Trapped air slows an air cylinder's piston at each end of its stroke. This needle sets how fast that air escapes. Depths run from the face of its pocket.

1. Thread M8 x 0.75, cut to 9.3 mm deep.
2. Seal bore 6 mm, from 11.2 to 19 mm, for an O-ring 4.2 x 1.
3. The air enters from the side, 16.3 mm deep and below. It leaves through a hole at 19.5 mm, 2 mm across in one cover and 2.3 mm in the other. One needle must shut either.
4. A 0.8 mm wire ring, its top 1 mm deep, must stop the needle before its seal leaves the bore.
5. Nothing stands out of the face; set with a hexagon key.
6. Peaks of 2 MPa; 8,000 a year.

One needle for two hole sizes calls for a cone that passes both: it tapers from 2.6 to 1 mm over 3.2 mm. From its middle setting it shuts the 2 mm hole after 1 mm of travel and the 2.3 mm hole after 1.6 mm. That slow taper and the 0.75 mm pitch give a fine adjustment over several turns.

The O-ring's groove lies 13 mm deep at that setting. Fully shut, its lower edge reaches 16.1 mm and is still above the air's entry. Fully open, the needle has risen 1.5 mm and the groove is still inside the seal bore.

The thread is only 3.9 mm long, since 2 MPa on a 6 mm bore pushes with just 57 N. Its top has a 0.7 mm chamfer that wedges the wire ring outward into its groove, so pressure can't spit the needle out.

It takes a 3 mm key and always stays below the face. It is turned from free-cutting steel and plated.

The model, in FreeCAD:

```python
"""Cushion needle."""

import FreeCAD as App
import Part
from FreeCAD import Vector
from math import cos, pi, radians, sin, tan

RING_GROOVE_W = 1.5
SOCKET_DEPTH = 2.5
CUSHION_THREAD = 8
CUSHION_KEY = 3
CUSHION_BORE = 6
CUSHION_TOP, CUSHION_THREAD_L, CUSHION_RING_Z, CUSHION_RING_ROOT, CUSHION_LAND_END = -2.8, 3.9, -13, 4.4, -15.3
CUSHION_CONE = ((2.6, -17.3), (1, -20.5))
CUSHION_EDGE = 0.7


def polygon(points):
    """A flat face through these corners."""
    return Part.Face(Part.makePolygon(points + points[:1]))


def about_z(profile):
    """The half section of a round piece along Z, from (diameter, z) corners."""
    return polygon([Vector(d / 2, 0, z) for d, z in profile])


def groove(d, root, start, end):
    return [(d, start), (root, start), (root, end), (d, end)]


def stepped_hole(*steps):
    """A hole down from z = 0, in steps of (diameter, depth); the last ends in a 118 degree point."""
    profile, depth = [(0, 5)], -5
    for d, to in steps:
        profile += [(d, -depth), (d, -to)]
        depth = to
    profile.append((0, -depth - steps[-1][0] / 2 / tan(radians(59))))
    return about_z(profile).revolve(Vector(0, 0, 0), Vector(0, 0, 1), 360)


CUSHION_LAND = CUSHION_BORE - 0.1
CUSHION_NEEDLE = [(CUSHION_THREAD - 2 * CUSHION_EDGE, CUSHION_TOP), (CUSHION_THREAD, CUSHION_TOP - CUSHION_EDGE), (CUSHION_THREAD, CUSHION_TOP - CUSHION_THREAD_L),
                  (CUSHION_LAND, CUSHION_TOP - CUSHION_THREAD_L - 1), *groove(CUSHION_LAND, CUSHION_RING_ROOT, CUSHION_RING_Z, CUSHION_RING_Z - RING_GROOVE_W),
                  (CUSHION_LAND, CUSHION_LAND_END + 0.4), (CUSHION_LAND - 0.8, CUSHION_LAND_END), (CUSHION_CONE[0][0], CUSHION_LAND_END), *CUSHION_CONE]
profile = CUSHION_NEEDLE
key = CUSHION_KEY

top = profile[0][1]
piece = about_z([(0, top), *profile, (0, profile[-1][1])]).revolve(Vector(0, 0, 0), Vector(0, 0, 1), 360)
piece = piece.cut(stepped_hole((key, SOCKET_DEPTH + 1)).translated(Vector(0, 0, top)))

corner = (key + 0.05) / 2 / cos(pi / 6)
hexagon = polygon([Vector(corner * cos(i * pi / 3), corner * sin(i * pi / 3), top) for i in range(6)])
piece = piece.cut(hexagon.extrude(Vector(0, 0, -SOCKET_DEPTH)))

result = piece.removeSplitter()
Part.show(result)
```
